The battery of our racing quadcopter would sit on four screw heads and slide about in its plastic tray. Please design what goes between them.

Datum: midway between the four screws, x forward. The tray's flat floor is 36 mm wide and runs from x = -40.5 to 41.5. Screws sit at (±27, ±13.5) in 7.4 mm recesses, and their heads stand 0.15 mm above the floor. Two windows in the floor, 18 mm long and 26 mm wide at x = ±10.5, give access to a circuit board and must stay open, so that nothing has to be peeled off at a repair. Two smaller windows, 15 mm square at x = ±31, may be covered.

The battery, 81 x 34 mm, is strapped down and presses with up to 16 N in flight, camera and mount included. Its underside should lie 2 mm above the floor. One per craft, 100 a year.

Grip and a soft bed call for rubber, and a flat outline can be laser cut without a tool. The 2 mm sheet keeps the battery 1.85 mm clear of the screw heads.

The pad is 75 x 35 mm, which leaves 0.5 mm at each side of the tray and 3.5 mm at each end. Four notches, 7.8 mm wide, clear the screw recesses by 0.2 mm all round. They run out to the long edges, because closed holes would leave a strip of rubber hardly 0.1 mm wide there.

The two 18 x 26 mm windows repeat those of the floor. Between them stays a 3 mm web, and 4.5 mm along each side, enough for a pad that is glued down and carries only pressure. The pad bridges the two 15 mm windows from left to right and rests on the floor on both sides of them. Its ends stop short of the windows' outer edges, by 1.5 mm at the rear and 0.5 mm at the front, and hang free there over 15 mm; the stiff battery bears on the rubber beside them.

The model, in CadQuery:

```python
"""Battery pad. Notched round the four screws, and open over the flight controller, so that it stays in the tray at a repair."""

import cadquery as cq

SIDES = (-1, 1)  # right, left
POST_Y = 13.5
POST_X = (-63.5, -27, 27, 68.5)
WINDOW_R = 3
PRINT_PLAY = 0.2
COLLAR_FLANGE_D = 7
HEAD_BORE = COLLAR_FLANGE_D + 2 * PRINT_PLAY
PACK_ROOM = 36
TRAY_WINDOWS = [(21, 18, 26), (62, 15, 15)]  # pairs: pitch, length, width
PACK_L = 81
PACK_X = 0.5
PAD_T = 2  # keeps the pack off the screws' heads
POSTS = [(x, s * POST_Y) for x in POST_X for s in SIDES]

pitch, length, width = TRAY_WINDOWS[0]
grip = (
    cq.Workplane("XY")
    .center(PACK_X, 0)
    .rect(PACK_L - 6, PACK_ROOM - 1)
    .extrude(PAD_T)
    .edges("|Z")
    .fillet(WINDOW_R)
)
notch_w = HEAD_BORE + 2 * PRINT_PLAY
notches = (
    cq.Workplane("XY")
    .pushPoints([(x, y / POST_Y * (POST_Y + HEAD_BORE / 2)) for x, y in POSTS[2:6]])
    .slot2D(HEAD_BORE + notch_w, notch_w, 90)
    .extrude(PAD_T)
)
windows = (
    cq.Workplane("XY")
    .rarray(pitch, 1, 2, 1)
    .rect(length, width)
    .extrude(PAD_T)
    .edges("|Z")
    .fillet(WINDOW_R)
)

result = grip.cut(notches).cut(windows)
```
